A lanyard bracket swivels round the bar of a fall-arrest anchor and has to stay at the bar's middle. Find a way to keep it there.

- Bar: aluminium, 25.4 mm round. A fall already bends its middle to 373 MPa of its 503 MPa yield. At the anchor's breaking strength, 22.2 kN on the widest flange, the middle takes 1,554 N m and is fully plastic at 1,562 N m, so it can't spare any section.
- Bracket: two 3 mm thick straps of 304 stainless steel that pass under the bar through 200°, at 13 mm inside radius, their edges rounded to 0.5 mm. The slot between them is 9 mm wide and runs all the way round.
- The bracket must turn freely, with no more than 1 mm of total movement along the bar.
- A steel ring crosses above the bar. Its underside is 14.5 mm from the bar's axis, and it must not wear the aluminium.
- A fall can push the bracket along the bar with 8 kN.
- Used outdoors; 10,000 a year.

A screw or pin would need a hole just where the bar has no section to spare. A collar in the bracket's own slot needs none.

It is a ring of S355 tube, sawn off, zinc plated and swaged onto a knurl on the bar. The soft steel flows into the knurl. How well it fills decides the grip, so a push-off test must confirm it. The knurl lies where the bar is bent most, so it must be rolled, not cut, and no more than 0.2 mm deep. With that depth counted as lost, the bar's stress in a fall rises to 373 × (25.4/25)³ = 391 MPa, still below its 503 MPa yield. At 22.2 kN, though, the bar alone falls short: it is fully plastic at 1,562 × (25/25.4)³ = 1,489 N m, and the load puts 1,554 N m on it. It then bends on until the tilting hooks prop it against the flange's edges. The grooves also concentrate the stress, and the bar could crack first. So an anchor with its collar on must hold 22.2 kN in a test on the widest flange. If the bar breaks, the knurl must be shallower, and the push-off test be done again.

At 8 mm wide it has 0.5 mm to each strap, and the bracket swivels freely. The wall is 1.5 mm, so the outside radius is 14.2 mm. That keeps 0.3 mm under the ring, which would land on steel and not on the aluminium. It also stands 0.7 mm above the straps' rounded edges. Over 200° that is about 34 mm² of contact, and 8,000/34 = 235 MPa on average, below the collar's 355 MPa yield but above the bracket's, about 210 MPa. The straps' rounded edges therefore flatten by about 0.01 mm, until 8,000/210 = 38 mm² bears, and then hold. The edge carries more where the bracket tilts, which the push-off test must cover.

The model, in CadQuery:

```python
"""Centring collar. As swaged."""

import cadquery as cq

BAR_D = 25.4
BAR_R = BAR_D / 2
COLLAR_W, COLLAR_T = 8, 1.5  # swaged into a knurl on the bar; it lies in the bracket's slot and takes a pull along the bar

result = (
    cq.Workplane("XY")
    .circle(BAR_R + COLLAR_T)
    .circle(BAR_R)
    .extrude(COLLAR_W / 2, both=True)
)
```
